On each front axle of a small crawler, a screw in the inner end clamps a row of parts. A gap in that row needs filling.

- Axle: a hexagon, 8 mm across flats, its corners turned to 9.2 mm.
- The gap runs from the sprocket's flat face to a washer of 12 mm outside, 4.3 mm bore and 1 mm thickness: 7.1 mm. The screw's head on that washer is 7 mm across. The axle ends 0.3 mm short of the washer.
- Load: the clamping force of an M4 screw, about 3 kN. No torque passes.
- Both faces must be square, or the sprocket is pulled out of true.
- It works in dry gas, inside a sealed body.
- Two per crawler, 600 a year.

A plain ring does this, turned, bored and parted off from 303 bar, which cuts cleanly and needs no coating in dry gas.

Its length of 7.1 mm fills the gap. Because the axle stops 0.3 mm short, the screw's force goes through the ring into the sprocket and not into the axle's end; that takes a washer 2.5 mm thick, as shown below. The 9.4 mm bore slides over the hexagon's corners with 0.1 mm to spare all round, so the hexagon needs no broached mate here.

The outside is 13 mm, a wall of 1.8 mm. That gives 63 mm² of section, and 3 kN presses it to 47 MPa, or 87 MPa at the end face, which the washer covers only in part. All four edges are broken by 0.3 mm, so no burr keeps the faces from seating.

The 1 mm washer is too weak over this bore. The ring carries it only from 10 mm diameter outward, while the screw's head presses inside 7 mm. At 3 kN that asks for a yield strength of about 740 MPa, and stainless 304 has about 210, so the washer would dish onto the axle's end and take clamping force from the sprocket. So the washer's designer is asked for one 2.5 mm thick on the front axles, with the same bore and outside and in the same stainless, which needs only 120 MPa; a screw 10 mm long still has 7.2 mm in the axle. The added 1.5 mm lies on the screw head's side, so the gap and the ring keep their 7.1 mm.

CAD program (FreeCAD, mm):

```python
"""End sleeve, built about the axle as z. z counts from the crawler's middle plane: the washer's face is at 13.5, the sprocket's at 20.6."""

import FreeCAD as App
import Part
from FreeCAD import Vector

EDGE = 0.3
CHAIN_X = 22
SPROCKET_W = 2.8
SPROCKET_X = CHAIN_X - SPROCKET_W / 2
STACK_X = 13.5

base = Vector(0, 0, STACK_X)
length = SPROCKET_X - STACK_X

sleeve = Part.makeCylinder(6.5, length, base).cut(Part.makeCylinder(4.7, length, base))
rims = [e for e in sleeve.Edges if isinstance(e.Curve, Part.Circle)]

result = sleeve.makeChamfer(EDGE, rims)
Part.show(result)
```
